A position sensor reads a magnet that this part holds on the end of a motor shaft. Heights are from the rear face of the last bearing, whose inner ring is 6.9 mm outside. The shaft's stub is 4.99 mm and 7.1 mm long, with two flats 90° apart, 2.2 mm from the axis, from height 3.9 to its end. The magnet is 6 x 2.5 mm, and its face must lie at 10.2. A steel washer with a 7.4 mm bore lies at 2.8 to 3.3, in a recess 14.6 mm wide that ends at 4.2. Above that there is 18 mm of width, and a key can come in from the side. A trim ring with a 10 mm bore is bonded on from height 8.7. It turns at up to 6,000 rpm and must not disturb the magnet's field. Make 1,500 a year.

The part must be non-magnetic and must run true with the shaft. It is aluminium, with shaft bore, magnet pocket and boss turned in one chucking.

A neck of 6.7 mm stops on the bearing's inner ring alone and passes the washer with 0.35 mm all round. The length is 10.2 mm with a pocket 2.5 mm deep, so the magnet's face lies at the right height without adjustment. The pocket is 6.06 mm, for adhesive.

The body starts at height 4, 0.7 mm above the washer, and is 13.6 mm across to turn inside the recess. Two M2 set screws at height 5.6 press on the flats. They lie above the recess's edge, where the key can reach, and at 4 mm long they end 0.6 mm below the surface. Above them the body steps out to 15.4 mm. The boss is 9.96 mm, which leaves a film for bonding the ring.

CAD program (FreeCAD, mm):

```python
"""Hub. Non-magnetic holder of the sensor magnet; its neck stops on the rear bearing's inner ring at z = 0."""

import FreeCAD as App
import Part
from FreeCAD import Vector

EDGE = 0.3  # edge break and lead-in
HUB_BORE, HUB_NECK_D = 5, 6.7
HUB_STEPS = [(13.6, 4), (15.4, 6.8), (10, 8.7)]  # diameter, and where it starts above the neck's end
HUB_L, HUB_BREAK = 10.2, 0.2
SET_SCREW_D = 2
SET_SCREW_H = 5.6
SET_SCREW_ANGLES = (0, -90)
SENSOR_MAGNET_T = 2.5
MAGNET_POCKET_D = 6.06
GLUE_GAP = 0.04


def lathe_section(points):
    """Half a section through the axis, from (diameter, z) points."""
    corners = [Vector(d / 2, 0, z) for d, z in points]
    return Part.Face(Part.makePolygon(corners + corners[:1]))


(low_d, low_z), (high_d, high_z), (boss_d, boss_z) = HUB_STEPS
boss_d, floor = boss_d - GLUE_GAP, HUB_L - SENSOR_MAGNET_T
hub = lathe_section([
    (HUB_BORE + 2 * EDGE, 0), (HUB_NECK_D, 0), (HUB_NECK_D, low_z), (low_d - 2 * HUB_BREAK, low_z), (low_d, low_z + HUB_BREAK), (low_d, high_z),
    (high_d - 2 * HUB_BREAK, high_z), (high_d, high_z + HUB_BREAK), (high_d, boss_z - HUB_BREAK), (high_d - 2 * HUB_BREAK, boss_z), (boss_d, boss_z),
    (boss_d, HUB_L - EDGE), (boss_d - 2 * EDGE, HUB_L), (MAGNET_POCKET_D + 2 * EDGE, HUB_L), (MAGNET_POCKET_D, HUB_L - EDGE),
    (MAGNET_POCKET_D, floor), (HUB_BORE, floor), (HUB_BORE, EDGE)]).revolve(Vector(0, 0, 0), Vector(0, 0, 1), 360)
for a in SET_SCREW_ANGLES:
    screw_hole = Part.makeCylinder(SET_SCREW_D / 2, high_d, Vector(0, 0, SET_SCREW_H), Vector(1, 0, 0))
    screw_hole.rotate(Vector(0, 0, 0), Vector(0, 0, 1), a)
    hub = hub.cut(screw_hole)

result = hub
Part.show(result)
```
